Fitters set the closing force of an oxygen valve with this piece, by turning it up to two turns either way from outside. It presses at z = 0 on a return spring of 4.5 mm outside and 3.5 mm inside diameter (4.2 N, 1.4 N/mm), and runs up through a core bored 5 mm to z = 15.7 and tapped 1/4-28 UNF from z = 18.45 to 28.95, then through a 6.6 mm hole in a housing whose top is at z = 31.35. A 3.8 mm high nut on the same thread clamps that housing with 470 N while a spanner keeps this piece from turning; gas at 1 MPa must not escape along it, for which 3.5 x 1 O-rings are stocked. Temperatures are 5 to 50 °C and the yearly number is 2,000.

One stud does three jobs: it sets the spring, seals the bore and anchors the nut. It is turned from 316L because its lower end stands in oxygen.

A 3.3 mm pin, 2 mm long, centres the spring. Above it a 4.9 mm stem runs in the 5 mm bore. Its groove is 3.5 mm in diameter and squeezes the 1 mm cord by 25%. It lies 1.5 mm from the end, so the O-ring stays in the plain bore over the whole adjustment.

The thread starts at z = 21.85 and engages the core by 7.1 mm, or 5.3 mm when backed out two turns. One turn is 0.907 mm, which changes the force by 1.3 N. The nut's 470 N gives about 20 MPa in the thread.

The stud ends at z = 38.85. Its last 3.7 mm has flats 5.5 mm across, which start level with the nut's top at the nominal setting, so a spanner can hold them while the nut is turned.

CAD program (CadQuery, mm):

```python
"""Adjuster."""

import cadquery as cq

UNF_1_4 = (6.35, 0.907, 5.5)
EDGE = 0.3
GLAND_1 = 0.75
GROOVE_1 = 1.5
STUD_TOP = 81.5
STUD_AF = 5.5
STUD_FLATS = 3.7
NUT_D = 9.5
SPACER_H = 8
LEAF_T = 0.2
LOWER_LEAF_Z = 6
SPACER_Z = LOWER_LEAF_Z + LEAF_T
UPPER_LEAF_Z = SPACER_Z + SPACER_H
STACK_TOP = UPPER_LEAF_Z + LEAF_T
GAP_SHIM_T = 0.3  # picked from 0.1 to 0.5: it raises the armature, and so sets the lift and the magnet's gap
ARMATURE_L = 17.5
PIN_D, PIN_L = 3.3, 2
SHIM_T = 0.45
SPRING_BORE = 5
SPRING_L = 10
ADJUSTER_THREAD, ADJUSTER_GROOVE_Z = 17, 1.5  # it sets the closing force: 1.3 N a turn, two turns each way
ADJUSTER_GROOVE_D = SPRING_BORE - 2 * GLAND_1
ARMATURE_Z = STACK_TOP + GAP_SHIM_T
SHIM_Z = ARMATURE_Z + ARMATURE_L
SPRING_Z = SHIM_Z + SHIM_T
ADJUSTER_Z = SPRING_Z + SPRING_L
ADJUSTER_L = STUD_TOP - ADJUSTER_Z
ADJUSTER_STEM = [(PIN_D - 2 * EDGE, -PIN_L), (PIN_D, EDGE - PIN_L), (PIN_D, 0), (SPRING_BORE - 0.1, 0),
                 (SPRING_BORE - 0.1, ADJUSTER_L - ADJUSTER_THREAD), (UNF_1_4[0], ADJUSTER_L - ADJUSTER_THREAD + 0.7)]
ADJUSTER_STUD = [(UNF_1_4[0], ADJUSTER_L - 0.6), (5.1, ADJUSTER_L)]


def half_section(outline, bore=0):
    """The face between an outline and its bore, to be revolved about z."""
    points = [(bore, outline[0][1]), *outline, (bore, outline[-1][1])]
    return cq.Workplane("XZ").polyline([(d / 2, z) for d, z in points]).close()


def ring(outer, bore, height):
    return cq.Workplane("XY").circle(outer / 2).circle(bore / 2).extrude(height)


adjuster = half_section(ADJUSTER_STEM + ADJUSTER_STUD).revolve(360, (0, 0, 0), (0, 1, 0))
adjuster = adjuster.cut(ring(SPRING_BORE, ADJUSTER_GROOVE_D, GROOVE_1).translate((0, 0, ADJUSTER_GROOVE_Z)))

# spanner flats
flats = (
    cq.Workplane("XY", origin=(0, 0, ADJUSTER_L - STUD_FLATS))
    .rarray(1, STUD_AF + NUT_D, 1, 2)
    .rect(NUT_D, NUT_D)
    .extrude(STUD_FLATS)
)

result = adjuster.cut(flats)
```
